We need the plate on which a doner loaf stands while it turns in front of gas burners.

The spit is a 15 mm square bar, fixed upright in a round flange 220 mm across. The plate lies on that flange, centred on the bar, and turns with it. A second, smaller plate lies on top, 340 mm across. The loaf presses down on the two with up to 1,500 N.

The loaf's foot is about 460 mm across, and your plate should support nearly all of it.

Staff take the plate off every night to wash it, with the bar left standing and its top end perhaps still held. Hot fat, salt and detergent; direct food contact.

Since the bar may be held at its top, the plate has to come on from the side. A slot 15.5 mm wide runs from the centre to the rim. It has 0.25 mm of play on each face of the bar, and its closed end centres the plate. Its sides also make the plate turn with the square bar, so no fastener is needed.

The plate is laser-cut from 3 mm 304 sheet, 450 mm across, nearly as wide as the loaf's foot.

The weakest place is the edge of the 220 mm flange. Of 1,500 N spread over the whole plate, 1,141 N fall outside the flange, about 64 mm beyond its edge. Over 676 mm of edge, with the slot taken off, that is 108 N mm per mm. In 3 mm sheet it makes about 72 MPa, well below yield. At 3.7 kg it is still easy to lift off.

Left as the laser cuts them, the edges and two sharp corners where the slot meets the rim would cut the hands that wash the plate every night. So those two corners have a radius of 3 mm, which also leads the bar into the slot. The drawing asks for all edges, the slot's too, to be deburred and rounded to about 0.5 mm after cutting. That leaves the middle 2 mm of the slot's sides flat, to turn with the bar.

The part in CadQuery (millimetres):

```python
"""Meat plate."""

import cadquery as cq

PLATE_D = 450
PLATE_T = 3
SPIT_BAR = 15
MOUTH_R = 3  # no sharp corners where the slot meets the rim

half = SPIT_BAR / 2 + 0.25
slot = (
    cq.Workplane("XY")
    .box(PLATE_D + half, 2 * half, PLATE_T, centered=(False, True, False))
    .translate((-half, 0, 0))
)

result = (
    cq.Workplane("XY")
    .circle(PLATE_D / 2)
    .extrude(PLATE_T)
    .cut(slot)
    .edges("|Z and >X")
    .fillet(MOUTH_R)
)
# Not drawn: after cutting, all edges are deburred and rounded to about 0.5
```
